Our generator's engine is filled with oil through a short neck. Design the plug that closes the neck and shows the oil level; users undo it by hand, often with gloves.

Datum is the neck's outer face, 25 mm across. The neck's axis rises outward at 19° above level. It has an M18 × 1.5 thread, 12 mm deep. Behind that runs a passage at least 13 mm wide, which ends blind 58 mm from the face and stands open to the sump. The oil is at its full mark when it reaches the lower edge of the mouth; the plug has to show how far it has dropped.

A rubber washer, 25 mm outside and 1.5 mm thick, lies on the face and should be squeezed by about a sixth.

Hot engine oil inside, rain outside, −15 °C at a cold start. Loaded only by hand; 30,000 a year.

Closing and measuring go into one moulding, of nylon because it stands hot oil.

The blade ends 57 from the neck's face, 1 short of the passage's end. Its tip lies 57 × sin 19° = 18.6 below the mouth's centre, and full oil about 8.5 below it. The blade thus spans a drop of 10, spread over 31 of its length. On a smooth blade nothing would mark full oil, and a user couldn't read how far the level has dropped. So it has a shoulder 57 − 31 = 26 from the neck's face, above which the blade is 0.8 thicker all the way to the head. The slide can still draw over such a step. A radius of 0.2 in its corner eases the notch, where a knocked blade would snap first.

The thread is 10 long in a hole tapped 12 deep, so the head seats before the thread bottoms. The head is 32 across and covers the 25 washer, which it squeezes from 1.5 to 1.25.

For gloved fingers a wing 27 wide and 3.6 thick stands 10 above the head.

The mould's halves part through the thread, so nothing has to unscrew. A slide hollows the plug round the blade. That keeps the threaded wall near 3 instead of a solid 18, which would sink. The blade tapers from 4.8 at the head to 4 at the shoulder, and from 3.2 below it to 2.4 at the tip, so that the slide can draw.

CAD program (FreeCAD, mm):

```python
"""Dipstick. Its flange squeezes the washer by a sixth."""

import math
import FreeCAD as App
import Part
from FreeCAD import Vector

OIL_NECK_L = 58
OIL_THREAD = 18
OIL_WASHER = 1.5


def centred(w, h, r=0):
    return [(-w / 2, -h / 2, r), (w / 2, -h / 2, r), (w / 2, h / 2, r), (-w / 2, h / 2, r)]


def corners(outline):
    """Each corner with its radius and the ways in and out."""
    points = [Vector(p[0], p[1], 0) for p in outline]
    for k, p in enumerate(points):
        yield p, (*outline[k], 0)[2], (p - points[k - 1]).normalize(), (points[(k + 1) % len(points)] - p).normalize()


def closed(runs):
    """The wire through single points and three-point arcs, joined by lines."""
    edges = []
    for run, following in zip(runs, [*runs[1:], runs[0]]):
        if len(run) == 3:
            edges.append(Part.Arc(*run).toShape())
        if (run[-1] - following[0]).Length > 1e-6:
            edges.append(Part.LineSegment(run[-1], following[0]).toShape())
    return Part.Wire(edges)


def sketch(outline):
    runs = []
    for p, r, way_in, way_out in corners(outline):
        if r:
            half = way_in.getAngle(way_out) / 2
            reach = r * math.tan(half)
            inward = (way_out - way_in).normalize()
            runs.append((p - way_in * reach, p + inward * (r / math.cos(half) - r), p + way_out * reach))
        else:
            runs.append((p,))
    return closed(runs)


def slab(w, h, r, a, b, draft, edge):
    """A rounded rectangle from a up to b; it narrows by draft toward b, where its rim is rounded by edge."""
    inset = (b - a) * math.tan(math.radians(draft))
    bottom = sketch(centred(w, h, r))
    bottom.translate(Vector(0, 0, a))
    top = sketch(centred(w - 2 * inset, h - 2 * inset, r - inset))
    top.translate(Vector(0, 0, b))
    body = Part.makeLoft([bottom, top], True, True)
    rim = [e for e in body.Edges if e.BoundBox.ZMin > b - 1e-3]
    return body.makeFillet(edge, rim)


def turn(profile):
    """Revolves a profile of (radius, place along the axis)."""
    wire = sketch(profile)
    wire.rotate(Vector(0, 0, 0), Vector(1, 0, 0), 90)
    return Part.Face(wire).revolve(Vector(0, 0, 0), Vector(0, 0, 1), 360)


DIPSTICK_THREAD, DIPSTICK_D, DIPSTICK_GRIP = 10, 32, 16
FULL_MARK = -26  # full oil crosses the blade's axis here

seat_z, r = OIL_WASHER - 0.25, OIL_THREAD / 2
body = turn([
    (0, 1 - OIL_NECK_L),
    (1.2, 1 - OIL_NECK_L, 1),
    (1.6, FULL_MARK, 0.2),  # the shoulder faces the tip, so that the slide can draw
    (2, FULL_MARK),
    (2.4, 2.5, 0.8),
    (6, 2.5, 0.8),
    (6.4, -DIPSTICK_THREAD),
    (r, -DIPSTICK_THREAD),
    (r, seat_z - 0.1),
    (DIPSTICK_D / 2, seat_z + 0.1),
    (DIPSTICK_D / 2 - 0.3, 4.2, 1.2),
    (0, 5.8),
])
grip = slab(DIPSTICK_D - 5, 3.6, 1.5, 4, DIPSTICK_GRIP, 1.5, 1)

result = body.fuse(grip).removeSplitter()
Part.show(result)
```
